- Bearing for the rapid-traverse wheel in a milling machine's feed gearbox. While its magnetic clutch is open, the wheel runs free on its shaft; once the clutch closes, both turn together.
- Shaft: ground steel journal, 24.95 mm.
- Wheel: hardened steel, bore 30 mm, hub 25.6 mm long. The bush stays fixed in it.
- Along the shaft there are 26 mm between a ball bearing's ring (datum) and the clutch.
- Running clearance once fitted: 0.05 mm.
- Sliding: up to 624 rpm, nearly without load. With the clutch closed: a tooth force of 1.5 kN, without sliding.
- Splashed gear oil.
- 300 a year.

Wheel and journal are both steel, and they slide on each other whenever the machine feeds at normal speed. A bronze bush between them takes the wear and can be replaced. CuSn12 suits the 624 x π x 0.025 / 60 = 0.8 m/s in splashed oil.

It is a plain turned sleeve. The outside is 30.03 mm, a press fit of 0.03 mm in the wheel, so it needs no pin or flange. Pressing it in narrows the bore by about as much. I therefore turn the bore to 25.03 mm; it closes to about 25.00 and leaves the 0.05 mm of clearance. Turned to 25.00 from the start, it would end up too tight.

The length of 25 mm uses nearly the whole hub and stays 0.5 mm short of bearing and clutch. Under the tooth force the pressure is 1500 / (25 x 25) = 2.4 MPa, which is low for this bronze. Small chamfers at both ends lead it into the wheel.

CAD program (FreeCAD, mm):

```python
"""Loose wheel bush; z = 0 is its end at the ball bearing, 0.5 mm from the bearing's ring."""

import FreeCAD as App
import Part
from FreeCAD import Vector


def sleeve(outer, bore, length, edge=0.3):
    piece = Part.makeCylinder(outer / 2, length)
    rims = [e for e in piece.Edges if isinstance(e.Curve, Part.Circle)]
    piece = piece.makeChamfer(edge, rims)
    return piece.cut(Part.makeCylinder(bore / 2, length + 2, Vector(0, 0, -1)))


RUN = 0.05
PRESS = 0.03
LOOSE_BUSH_D, LOOSE_JOURNAL = 30, 25 - RUN  # of the rapid wheel, which runs free while its clutch is open

result = sleeve(LOOSE_BUSH_D + PRESS, round(LOOSE_JOURNAL + RUN + PRESS, 2), 25)
Part.show(result)
```
